Beside each end of a bearing pair on a ball screw, a lip seal needs something smooth to run on, because the screw itself offers only thread or a 15 mm journal there. The piece slides on that journal and is clamped between the bearing's inner ring, 20.4 mm across, and either a lock nut or the screw's 20 mm shoulder; measured from the ring's face, the seal, made for a 20 mm shaft, lies from 0.5 to 4.5 mm, with a fixed eye of 24 mm beyond it. It turns at up to 840 rpm in grease, passes a peak thrust of 2,040 N besides the nut's clamping force, and is needed 800 times a year.

A seal lip wears a groove in soft steel, so the ring is turned from C45, hardened to 50 HRC and ground on its track, bore and faces. At 840 rpm the lip rubs at about 0.9 m/s.

The outside is 20 mm, as the seal needs, which leaves 2 mm all round in the fixed eye. The length is 6 mm, so the seal lies wholly on the ring. The bore has 0.05 mm of play on the journal: the ring slides on, and the clamping holds it.

The 0.5 mm chamfers lead the lip on without cutting it. They leave about 81 mm² of end face, so peak thrust presses on the bearing with only 25 MPa. Both faces are ground because they pass the clamping force to the bearings, and a tilted face would bend the journal.

The part in CadQuery (millimetres):

```python
"""Collar. One each side of the inner rings; hardened and ground for the seal's lip"""

import cadquery as cq

LEAD_IN = 0.5  # chamfer on the outer and bore edges at both ends
JOURNAL_D = 15
COLLAR_D = 20
COLLAR_L = 6
RING_PLAY = 0.05
outside = COLLAR_D
bore = JOURNAL_D + RING_PLAY
wide = COLLAR_L
edge = LEAD_IN

result = (
    cq.Workplane("XY")
    .circle(outside / 2)
    .circle(bore / 2)
    .extrude(wide)
    .edges("%CIRCLE")
    .chamfer(edge)
)
```
